- Holds down two drone batteries that stand one behind the other, 8 mm apart. One of these works on each side of the pair.
- It sits on a post with a flat top and one M6 thumb screw, the datum. The top reaches 29 mm away from the batteries.
- The batteries' side is 31 mm from the screw, or 29.5 mm when a battery sits hard against its guide, and their upright edges are rounded to 8 mm. Their tops are slightly domed: 46 mm from the screw they stand 16.6 mm above the post. A 4 mm rubber pad goes between.
- Batteries are changed several times a day, with gloves, and nothing may come off and get lost.
- Each battery weighs 13.8 kg. A 2 g rebound lifts with 270 N at each clamp.
- Outdoors. 400 a year.

To leave nothing loose, the clamp stays on its screw: slackened, it swings a quarter turn. Its long edge is then 24 mm from the screw, and the batteries, at 31, lift out freely. On the way, the crank's corners sweep 31.9 mm from the screw, and pass the batteries' rounded edges with 0.9 mm to spare. But a battery hard against its guide stands 1.5 mm nearer, and they catch its edge by 0.5 mm. So clamp and pad must become 44 mm wide: the corners then sweep 30.4 mm and clear that edge by 1 mm, and the sheet at the screw hole sees 125 MPa.

It is a strip of 5052 sheet, laser-cut and cranked on a brake. The crank raises the arm's underside 20 mm, so the 4 mm pad meets the tops with about 0.6 mm of squeeze. The arm reaches 52 mm from the screw. At 48 mm wide it bridges the gap and bears on both batteries.

The heel runs 28 mm behind the screw and presses on the post, which stops the clamp from tipping.

Thickness follows from the screw hole, where 270 N at 46 mm gives 12.4 N m. Across 48 - 6.6 mm, 4 mm sheet sees about 113 MPa. With 3 mm it would be 200, about where 5052-H32 yields. Corners are rounded for gloves.

The part in FreeCAD (millimetres):

```python
"""Pack clamp. Presses both packs on their cushions; slackened, it swings aside about its screw, which is the origin."""

import FreeCAD as App
import Part
from FreeCAD import Vector

CLEAR = {3: 3.4, 4: 4.5, 5: 5.5, 6: 6.6}
CLAMP_W = 48
CLAMP_T = 4
CLAMP_RISE = 20
CLAMP_HEEL = 28
CLAMP_WEB = 21
CLAMP_REACH = 52


def outline(corners, y):
    """A face at y whose square corners are (x, z), or (x, z, radius) where they are rounded."""
    points = [Vector(corner[0], y, corner[1]) for corner in corners]
    edges = []
    first = last = None
    for i, corner in enumerate(corners):
        point = points[i]
        start = end = point
        if len(corner) > 2:
            radius = corner[2]
            start = point + (points[i - 1] - point).normalize() * radius
            end = point + (points[(i + 1) % len(points)] - point).normalize() * radius
        if last is None:
            first = start
        else:
            edges.append(Part.LineSegment(last, start).toShape())
        if len(corner) > 2:
            center = start + end - point
            middle = center + (point - center).normalize() * radius
            edges.append(Part.Arc(start, middle, end).toShape())
        last = end
    edges.append(Part.LineSegment(last, first).toShape())
    return Part.Face(Part.Wire(edges))


thick, web, top = CLAMP_T, -CLAMP_WEB, CLAMP_RISE + CLAMP_T
profile = outline([(CLAMP_HEEL, 0), (CLAMP_HEEL, thick), (web + thick, thick, thick), (web + thick, top, 2 * thick), (-CLAMP_REACH, top),
                   (-CLAMP_REACH, CLAMP_RISE), (web, CLAMP_RISE, thick), (web, 0, 2 * thick)], -CLAMP_W / 2)
clamp = profile.extrude(Vector(0, CLAMP_W, 0))
ends = [e for e in clamp.Edges
        if abs(abs(e.CenterOfMass.y) - CLAMP_W / 2) < 0.001
        and min(abs(e.CenterOfMass.x + CLAMP_REACH), abs(e.CenterOfMass.x - CLAMP_HEEL)) < 0.001]
clamp = clamp.makeFillet(thick, ends)
clamp = clamp.cut(Part.makeCylinder(CLEAR[6] / 2, thick))

result = clamp
Part.show(result)
```
